- One sheet of the stator core in an outer-rotor motor. The stack may be 13 mm high at most.
- Outside it turn 28 flat magnets, 6 mm wide, whose faces lie 31.25 mm from the axis. Keep a running gap of at least 0.4 mm.
- Inside is an aluminium tube, 39.96 mm across, with a keyway 2.5 mm wide whose floor is 19.45 mm from the axis.
- It carries 24 coils, one to a tooth, wound by hand with 0.3 mm wire. Each lies between 21.95 and 29.75 mm from the axis and is up to 6.4 mm wide.
- 3,096 rpm, so the field alternates at 722 Hz. Peak torque on the whole stack is 3.6 N m.
- The core gets an epoxy coat before winding.
- 55,500 sheets a year.

At 722 Hz thick sheet would run hot, so I take M270-35A, 0.35 mm thick; 37 sheets make 12.95 mm. The yearly number pays for a progressive die.

The outside is 61.5 mm, for a gap of 0.5 mm at the magnets' middles. Each of the 24 teeth is 3 mm wide and ends in a shoe 6 mm wide and about 0.8 mm thick, which spreads the flux and keeps the coil from sliding out. The mouths between shoes are about 2 mm wide, so strands of 0.3 mm can be laid in by hand.

The yoke is 1.8 mm deep at the middle of a slot. Slot corners have a 0.3 mm radius, which helps the punch and the epoxy.

A key, 2.4 mm wide and 0.45 high, lines up the sheets and the tube. The bond takes the torque easily: 3,600 / 20 / (π × 40 × 12.95) = 0.11 MPa.

The part in CadQuery (millimetres):

```python
"""Lamination."""

import math
import cadquery as cq

KEY_W = 2.4
KEY_H = 0.45
TEETH = 24
TOOTH_ANGLE = 180 / TEETH  # a slot lies over the key
STATOR_D, STATOR_BORE = 61.5, 40
YOKE_R = 21.8
TOOTH_W = 3
SHOE_W, SHOE_T = 6, 0.9
PUNCH_R = 0.3
SHEET_T = 0.35


def slot_corners():
    """One side of the slot that lies on +x, from its floor out through its mouth."""
    slant = math.radians(TOOTH_ANGLE)
    shoe = STATOR_D / 2 - SHOE_T
    foot = (YOKE_R - TOOTH_W / 2 * math.sin(slant)) / math.cos(slant)
    on_tooth = [(foot, TOOTH_W / 2), (shoe, TOOTH_W / 2), (shoe, SHOE_W / 2), (STATOR_D / 2 + 1, SHOE_W / 2)]
    return [(x * math.cos(slant) + y * math.sin(slant), x * math.sin(slant) - y * math.cos(slant)) for x, y in on_tooth]


side = slot_corners()
outline = [(x, -y) for x, y in side] + side[::-1]
profile = cq.Sketch().polygon(outline + outline[:1]).vertices().fillet(PUNCH_R)
slot = cq.Workplane("XY").placeSketch(profile).extrude(SHEET_T)

key = (
    cq.Workplane("XY")
    .center(STATOR_BORE / 2, 0)
    .rect(2 * KEY_H, KEY_W)
    .extrude(SHEET_T)
)
sheet = (
    cq.Workplane("XY")
    .circle(STATOR_D / 2)
    .circle(STATOR_BORE / 2)
    .extrude(SHEET_T)
    .union(key)
)

result = (
    cq.Workplane("XY")
    .add(sheet)
    .polarArray(0, 0, 360, TEETH)
    .eachpoint(lambda loc: slot.val().moved(loc), combine="cut")
)
```
